A toy's propeller must stop harmlessly when a child holds it, while its motor runs on. This gear drives the propeller's shaft by friction only.
- Datum: the underside of a fixed flange on the 2 mm steel shaft; depths count down from there. The flange is 4.4 mm across.
- The motor's pinion has 10 teeth, module 0.5, shift +0.3. Its axis is 12.46 mm away, and it covers depths of 0.7 to 6.7 mm.
- The ratio is 4:1, for 1,600 rpm at the propeller.
- A 5 N spring, 3.8 mm outside, turns with the shaft and pushes up at a depth of 4.1 mm. It stands on a collar fixed to the shaft, whose top is at a depth of 8.1 mm.
- The bracket has slots for the gear's rim at depths of 2.0 to 5.4 mm.
- It has to carry 2.7 mN m and slip at about 3.7.
- We need 200,000 a year, and nobody will set the clutch.

The gear is itself the clutch plate. It is free on the shaft, with a 2.12 mm bore, and the spring clamps it against the flange. It slips on two faces: the hub's top, at a mean radius of about 1.8 mm, and the spring's seat, at about 1.7 mm. With a friction of 0.21 that gives 5 × 0.21 × (1.8 + 1.7) = 3.7 mN m. The gear's height fixes the spring's length and with it the load, so nobody has to set it.

The 4:1 ratio takes 40 teeth. The rim is 2 mm wide and lies at depths of 2.7 to 4.7 mm, inside the bracket's slots. A hub 4.4 mm across carries it up to the flange. Below, a recess 0.6 mm deep puts the spring's seat at the required depth.

The tooth force is only 3.7 / 10 = 0.37 N, so strength doesn't decide the material. PA6 runs quietly at this speed, and injection moulding makes teeth and friction faces together.

The model, in CadQuery:

```python
"""Propeller gear. z points up, and the underside of the shaft's flange is at z = 14.2."""

import math
import cadquery as cq

DRAFT = 0.6


def polar(r, angle, about=(0, 0)):
    return (about[0] + r * math.cos(math.radians(angle)), about[1] + r * math.sin(math.radians(angle)))


MODULE = 0.5
SHIFT = 0.3
THINNED = 0.06
SHAFT_D = 2
Z_PROP = 40
WHEEL_W = 2
PROP_GEAR_Y = 9.5
PROP_FLANGE_Y = (14.2, 15)
DISH = 0.6


def taper(length, draft=DRAFT):
    return abs(length) * math.tan(math.radians(draft))


def half_tooth(teeth, module, shift, r, thinned=THINNED):
    """Half the angle that an involute tooth of 20 degrees covers at a radius."""
    involute = lambda a: math.tan(a) - a
    pressure, pitch_r = math.radians(20), module * teeth / 2
    thickness = module * (math.pi / 2 + 2 * shift * math.tan(pressure)) - thinned
    return math.degrees(thickness / (2 * pitch_r) + involute(pressure) - involute(math.acos(min(1, pitch_r * math.cos(pressure) / r))))


def spur(teeth, shift, z0, z1, module=MODULE):
    """A spur gear, with a tooth on +x."""
    pitch_r = module * teeth / 2
    tip, root = pitch_r + module * (0.95 + shift), pitch_r - module * (1.25 - shift)
    start = max(root, pitch_r * math.cos(math.radians(20)))
    profile = cq.Workplane("XY", origin=(0, 0, z0))
    for k in range(teeth):
        spot = lambda r, way: polar(r, 360 * k / teeth + way * half_tooth(teeth, module, shift, r))
        profile = profile.lineTo(*spot(root, -1)) if k else profile.moveTo(*spot(root, -1))
        if start > root:
            profile = profile.lineTo(*spot(start, -1))
        profile = (
            profile.threePointArc(spot((start + tip) / 2, -1), spot(tip, -1))
            .lineTo(*spot(tip, 1))
            .threePointArc(spot((start + tip) / 2, 1), spot(start, 1))
        )
        if start > root:
            profile = profile.lineTo(*spot(root, 1))
    return profile.close().extrude(z1 - z0)


FREE_BORE = SHAFT_D + 0.12
HUB = 4.4

face, top = PROP_GEAR_Y + WHEEL_W, PROP_FLANGE_Y[0]

# The wheel and its drafted hub, HUB across at the top
part = (
    spur(Z_PROP, -SHIFT, PROP_GEAR_Y, face)
    .faces(">Z").workplane(origin=(0, 0, face))
    .circle(HUB / 2 + taper(top - face))
    .extrude(top - face, taper=DRAFT)
)

# The dish underneath and the bore
part = (
    part.faces("<Z").workplane(origin=(0, 0, PROP_GEAR_Y))
    .hole(MODULE * Z_PROP - 5, DISH)
    .faces(">Z").workplane(origin=(0, 0, top))
    .hole(FREE_BORE)
)

# A chamfer in the bore's mouth
result = part.faces(">Z").edges(cq.selectors.RadiusNthSelector(0)).chamfer(0.3)
```
